- Senses whether a tool holder's flange lies flat on the face of a gauging ring, by the back pressure of air blown at it.
- Its seat is a plain hole in that face, 2.5 mm across and 6.065 mm deep, with a 1.6 mm feed duct in the middle of its floor.
- A slanted 1.5 mm bleed opens from the seat's mouth and carries used air away.
- Three jets work together. Under a seated flange they should open about as much as a 0.8 mm restrictor, 0.50 mm².
- The flange lands with up to 70 N, none of which may reach the jet.
- Yearly need: 120. Supply 2 bar; wet with coolant.

Three 0.8 mm orifices open 7.5 mm² for each millimetre of gap, so the nose belongs 0.065 below the face: 3 × π × 0.8 × 0.065 = 0.49 mm². The jet is thus 6 long in its 6.065 seat, and the flange never touches it.

It is turned from 303 in one chucking with both ends left long. The foot is ground flat to stand on the floor, then the nose is ground to the recess read in its own seat.

The foot is 2.46 across and 2.5 long, a close fit for bonding. Above it the nose narrows to 1.5 over 3.5, which turns the upper part of the seat into a ring-shaped pocket, 0.5 wide, from which the bleed draws. A 0.2 chamfer at the foot keeps it off the corner of the seat. The orifice runs straight through.

The part in CadQuery (millimetres):

```python
"""Face jet. It stands on the floor of its seat, whose mouth is the pocket round its nose. Origin: the middle of the nose."""

import cadquery as cq

GLUE_GAP = 0.04  # on diameter
JET_BORE = 0.8
JET_CHAMFER = 0.1
FACE_SEAT_D = 2.5
FACE_NOSE_D = 1.5
FACE_NOSE_L = 3.5
FACE_JET_L = 6

jet = (
    cq.Workplane("XY", origin=(0, 0, -FACE_JET_L))
    .circle((FACE_SEAT_D - GLUE_GAP) / 2)
    .extrude(FACE_JET_L - FACE_NOSE_L)
    .faces("<Z")
    .edges()
    .chamfer(2 * JET_CHAMFER)
    .faces(">Z")
    .workplane()
    .circle(FACE_NOSE_D / 2)
    .extrude(FACE_NOSE_L)
    .faces(">Z")
    .workplane()
    .hole(JET_BORE)
)

result = jet
```
